This gear takes 0.73 N m at stall from a 3.18 mm square shaft, its corners rounded to 0.5 mm, and drives two 36-tooth gears, one ahead and one behind, in a student robot. They are 24 diametral pitch with a 20° pressure angle, on centres 50.8 mm away; the floor is 35 mm below the shaft. Outward from the inner rail's face, the edge of another rail's flange passes at 11.5 mm and a bearing block at 18.7 mm, and the hub shares that space with a 1.5 mm spacer and a 6.35 mm collar; on that face, the heads of two motor screws 12.7 and 25.4 mm from the shaft must stay within reach of a key. It runs dry indoors at 100 rpm, and 4,000 are needed a year.

The centres fix the teeth: 2 x 50.8 x 24 / 25.4 = 96 in all, so this gear has 60. Its tips clear the floor by 2.2 mm. With all the torque on one mesh the tooth load is 730 / 31.75 = 23 N, light for a 6 mm face in acetal, which also runs unlubricated. Injection moulding gives teeth and square bore in one shot.

The teeth pass the flange's edge with 1.6 mm to spare. The hub is 10.2 mm long and leaves 0.65 mm of end play beside spacer and collar. Six millimetres of the bore are straight, at 3.32 mm; the ends have draft and a lead-in. With 3.32 - 3.18 = 0.14 mm of play in it the shaft bears only near its four corners, about 1 mm off the middle of each face, with 730 / (4 x 1) = 183 N apiece. At acetal's yield stress of some 65 MPa that takes a strip 183 / (6 x 65) = 0.47 mm wide. The shaft turns about 3.8° before it bears and 1.7° more as it sinks in, so a dent 0.03 mm deep is wide enough: 0.03 / tan 5.5° = 0.31 mm under the shaft's flat and √(2 x 0.5 x 0.03) = 0.17 mm under its rounding. A stall thus dents the bore by about 0.03 mm at each corner and adds a little play. The shaft doesn't slip round: its corners reach 2.04 mm out, and the bore's faces stand at 1.66 mm.

A 2 mm web with eight ribs keeps the sections thin and even. Four 4.5 mm holes on each of two circles, 12.7 and 25.4 mm in radius, let a key through to the motor's screws.

The model, in FreeCAD:

```python
"""Motor gear. z is the shaft's axis; z = 0 is the middle of the teeth, 6.9 mm outward from the inner rail's face."""

import FreeCAD as App
import Part
from FreeCAD import Vector
from math import acos, cos, pi, radians, sin, tan

SIDES = (-1, 1)
DRAFT, ROOT_R = 1, 0.6
PITCH = 12.7
SCREW_CLEAR = 4.5
SHAFT_BORE, BORE_LAND = 3.32, 3
MODULE, PRESSURE, BACKLASH = 25.4 / 24, 20, 0.25  # 24 diametral pitch
MOTOR_TEETH = 60
GEAR_FACE, GEAR_RIM, GEAR_WEB, GEAR_HUB_D, GEAR_HUB_W = 6, 2.2, 2, 9, 10.2
MOTOR_SCREWS = (PITCH, 2 * PITCH)
ORIGIN, Z_AXIS = Vector(0, 0, 0), Vector(0, 0, 1)


def outline(points):
    return Part.Face(Part.makePolygon(points + points[:1]))


def turned(half_section):
    """A body of revolution about z from (radius, z) points."""
    return outline([Vector(r, 0, z) for r, z in half_section]).revolve(ORIGIN, Z_AXIS, 360)


def round_roots(body, z, radius):
    """Rounds the corners where bosses of that radius meet a wall at the height z."""
    circles = [e for e in body.Edges if isinstance(e.Curve, Part.Circle) and abs(e.CenterOfMass.z - z) < 0.01]
    return body.makeFillet(ROOT_R, [e for e in circles if abs(e.Curve.Radius - radius) < 0.1])


def square_bore(width, lead=0.4):
    """Straight in the middle, drafted beyond, with a lead-in at each end."""
    land = min(BORE_LAND, width / 2 - 2 * lead)
    mouth = SHAFT_BORE + 2 * (width / 2 - lead - land) * tan(radians(DRAFT))
    half = [(land, SHAFT_BORE), (width / 2 - lead, mouth), (width / 2, mouth + 2 * lead)]
    sections = []
    for z, side in [(-z, side) for z, side in reversed(half)] + half:
        a = side / 2
        corners = [Vector(-a, -a, z), Vector(a, -a, z), Vector(a, a, z), Vector(-a, a, z)]
        sections.append(Part.makePolygon(corners + corners[:1]))
    return Part.makeLoft(sections, True, True)


def drafted_ring(inner, outer, width):
    """A ring about z, thickest at its middle plane."""
    lean = width / 2 * tan(radians(DRAFT))
    inside = [(inner + lean, width / 2), (inner, 0), (inner + lean, -width / 2)] if inner else [(0, width / 2), (0, -width / 2)]
    return turned([(outer - lean, -width / 2), (outer, 0), (outer - lean, width / 2), *inside])


def rib_section(width, height):
    lean = height / 2 * tan(radians(DRAFT))
    half = [(width / 2 - lean, -height / 2), (width / 2, 0), (width / 2 - lean, height / 2)]
    return half + [(-a, -b) for a, b in half]


def root_radius(teeth):
    return MODULE * (teeth / 2 - 1.25)


def spline(points):
    curve = Part.BSplineCurve()
    curve.interpolate(points)
    return curve.toShape()


def involute_teeth(teeth, phase):
    pitch_r, root_r = MODULE * teeth / 2, root_radius(teeth)
    base_r, tip_r = pitch_r * cos(radians(PRESSURE)), pitch_r + MODULE

    def half_tooth(r):
        involute = lambda a: tan(a) - a
        return (pi * MODULE / 2 - BACKLASH / 2) / (2 * pitch_r) + involute(radians(PRESSURE)) - involute(acos(min(base_r / r, 1)))

    def flank(k, side):
        middle = 2 * pi * (k + phase) / teeth
        radii = [root_r + (tip_r - root_r) * step / 4 for step in range(5)]
        return [Vector(r * cos(middle + side * half_tooth(r)), r * sin(middle + side * half_tooth(r)), 0) for r in radii]

    edges = []
    for k in range(teeth):
        rising, falling = flank(k, -1), flank(k, 1)
        edges.append(spline(rising))
        edges.append(Part.makeLine(rising[-1], falling[-1]))
        edges.append(spline(falling[::-1]))
        edges.append(Part.makeLine(falling[0], flank((k + 1) % teeth, -1)[0]))
    return Part.Face(Part.Wire(edges))


teeth = MOTOR_TEETH
phase = 0
ribs = 8
hole_circles = MOTOR_SCREWS

rim_r = root_radius(teeth) - GEAR_RIM
profile = involute_teeth(teeth, phase)
upper, lower = [profile.extrude(Vector(0, 0, s * GEAR_FACE / 2)) for s in (1, -1)]
gear = upper.fuse(lower).removeSplitter()
for s in SIDES:
    depth = GEAR_FACE / 2
    recess = Part.makeCone(rim_r, rim_r + depth * tan(radians(DRAFT)), depth, Vector(0, 0, s * GEAR_WEB / 2), Vector(0, 0, s))
    gear = gear.cut(recess)
gear = gear.fuse(drafted_ring(0, GEAR_HUB_D / 2, GEAR_HUB_W)).removeSplitter()
for s in SIDES:
    gear = round_roots(gear, s * GEAR_WEB / 2, rim_r)
    gear = round_roots(gear, s * GEAR_WEB / 2, GEAR_HUB_D / 2)

rib = outline([Vector(0, y, z) for y, z in rib_section(1.3, GEAR_FACE - 2)]).extrude(Vector(rim_r + 1, 0, 0))
added = [rib.rotated(ORIGIN, Z_AXIS, i * 360 / ribs) for i in range(ribs)]
holes = []
for k, circle in enumerate(hole_circles):
    count = ribs // len(hole_circles)
    boss = Part.makeCylinder(SCREW_CLEAR / 2 + 1.3, GEAR_FACE - 2, Vector(circle, 0, -(GEAR_FACE - 2) / 2))
    hole = Part.makeCylinder(SCREW_CLEAR / 2, GEAR_FACE, Vector(circle, 0, -GEAR_FACE / 2))
    for i in range(count):
        angle = (k + 0.5) * 360 / ribs + i * 360 / count
        added.append(boss.rotated(ORIGIN, Z_AXIS, angle))
        holes.append(hole.rotated(ORIGIN, Z_AXIS, angle))
gear = gear.multiFuse(added).removeSplitter()
for hole in holes:
    gear = gear.cut(hole)
gear = gear.cut(square_bore(GEAR_HUB_W))

result = gear
Part.show(result)
```
